This part closes one end of an open rack for glass squares and carries it, standing or lifted. Datum: tank floor y = 0, centre line x = 0.

Five rods meet its inner face, with M8 threads in their ends. The ends are 5.9 mm long:
- (±76.5, 93): round, 20.1 mm
- (±110.5, 150.5): round, 12.1 mm, on 15 mm rods
- (0, 21.5): 15.1 wide, 13.1 high, corners R3.55

Screw heads, 14.1 mm across and 3.5 mm high on M8 shanks 20 mm long, must sit below the outer face. Two 10 mm robot bars, square to the plate at x = ±115.75, rise from below and lift with 8.3 N each. They pass under the 15 mm rods and mustn't slip outward. In baths over 140 °C they are free to spread as the plate grows.

The glass reaches y = 163.5 and may not stand higher than the plate. Liquid must reach the end glass. Baths: hydrofluoric and sulfuric acid, to 250 °C, no metal. Room: 300 wide, 190 high. 200 a year.

PTFE stands the acids and the heat without any metal. The plate is milled from sheet.

Threads in PTFE relax, so the rod ends are pressed into sockets 0.1 mm tight and 6 mm deep, which carry the load. Behind them come a 2.5 mm web and a 5 mm counterbore, so the plate is 13.5 mm thick and the heads sit 1.5 mm below its face. The counterbores are 14 mm, tight on the heads, which locks them.

Each ear has a notch 12 mm wide with a round top at y = 142.5, just under the 15 mm rod. An outer lip holds the bar and a 3 mm bevel leads it in. The wall between notch and counterbore is thinnest at 1.7 mm.

The plate is 164 mm high, 0.5 mm above the glass, and stands on two feet 12 mm high. Three windows with R8 corners let liquid through and remove about 0.26 kg. The top edges are rounded to R5.

The part in CadQuery (millimetres):

```python
"""End plate. The inner face is z = 0."""

import cadquery as cq

PLATE_W, PLATE_H, PLATE_T = 263, 164, 13.5
TOP_R = 5
BODY_X, SHOULDER_Y = 109, 64
FOOT_X, FOOT_W, FOOT_H = 54, 17.5, 12
ROOT_R = 4  # inside corners of the feet
EAR_Y = 129
HOOK_W, HOOK_TOP, HOOK_LEAD = 12, 142.5, 3  # takes the robot's lifting bar
UPPER_WINDOW = (68, 33)
UPPER_X, UPPER_Y = 48, 126.5
LOWER_WINDOW = (92, 47)
LOWER_Y = 57.5
WINDOW_R = 8
WINDOWS = [((-UPPER_X, UPPER_Y), UPPER_WINDOW), ((UPPER_X, UPPER_Y), UPPER_WINDOW), ((0, LOWER_Y), LOWER_WINDOW)]
SIDE_X = 76.5
SIDE_Y = 93
TIE_X = 110.5
TIE_Y = 150.5
BAR_Y = 21.5
SIDE_AT = [(-SIDE_X, SIDE_Y), (SIDE_X, SIDE_Y)]
TIE_AT = [(-TIE_X, TIE_Y), (TIE_X, TIE_Y)]
BAR_AT = (0, BAR_Y)
SCREW_AT = [BAR_AT, *SIDE_AT, *TIE_AT]
SIDE_SOCKET, TIE_SOCKET, SOCKET_DEPTH = 20, 12, 6
BAR_SOCKET, BAR_SOCKET_R = (15, 13), 3.5  # oblong, so that the bar can't turn
ROUND_SOCKETS = [(SIDE_AT, SIDE_SOCKET), (TIE_AT, TIE_SOCKET)]
SOCKET_BREAK = 0.3  # clears the radius at a spigot's root
CBORE_D, CBORE_DEPTH = 14, 5
CLEAR_D = 8.8  # clears the radius under the head


def plate_outline():
    """Sloping sides, two feet and two hook ears."""
    lip_x, heel_x = BODY_X + HOOK_W, FOOT_X - FOOT_W
    hook_y = HOOK_TOP - HOOK_W / 2
    lower = [(heel_x, FOOT_H), (heel_x, 0), (FOOT_X, 0), (FOOT_X, FOOT_H),
             (BODY_X, SHOULDER_Y), (BODY_X, hook_y)]
    upper = [(lip_x, EAR_Y + HOOK_LEAD), (lip_x + HOOK_LEAD, EAR_Y),
             (PLATE_W / 2, EAR_Y), (PLATE_W / 2, PLATE_H)]
    return (
        cq.Workplane("XY")
        .polyline([(-x, y) for x, y in reversed(lower)] + lower)
        .threePointArc((BODY_X + HOOK_W / 2, HOOK_TOP), (lip_x, hook_y))
        .polyline(upper + [(-x, y) for x, y in reversed(upper)] + [(-lip_x, hook_y)], includeCurrent=True)
        .threePointArc((-BODY_X - HOOK_W / 2, HOOK_TOP), (-BODY_X, hook_y))
        .close()
    )


def bar_seat(over=0):
    """The section of the bar's socket or, oversize, of its tenon."""
    width, height = (size + over for size in BAR_SOCKET)
    return cq.Sketch().rect(width, height).vertices().fillet(BAR_SOCKET_R + over / 2)


plate = plate_outline().extrude(PLATE_T)
foot_roots = cq.selectors.BoxSelector((-FOOT_X - 1, FOOT_H - 1, 0), (FOOT_X + 1, FOOT_H + 1, PLATE_T))
plate = plate.edges("|Z").edges(foot_roots).fillet(ROOT_R)
plate = plate.edges("|X and >Y").fillet(TOP_R)

# Sockets for the rods and the bar
for places, d in ROUND_SOCKETS:
    plate = plate.cut(cq.Workplane("XY").pushPoints(places).circle(d / 2).extrude(SOCKET_DEPTH))
plate = plate.cut(cq.Workplane("XY").center(*BAR_AT).placeSketch(bar_seat()).extrude(SOCKET_DEPTH))
socket_rims = plate.faces("<Z").val().innerWires()
plate = plate.newObject(socket_rims).edges().chamfer(SOCKET_BREAK)

for centre, size in WINDOWS:
    window = cq.Workplane("XY").center(*centre).rect(*size).extrude(PLATE_T).edges("|Z").fillet(WINDOW_R)
    plate = plate.cut(window)

result = (
    plate.copyWorkplane(cq.Workplane("XY", origin=(0, 0, PLATE_T)))
    .pushPoints(SCREW_AT)
    .cboreHole(CLEAR_D, CBORE_D, CBORE_DEPTH)
)
```
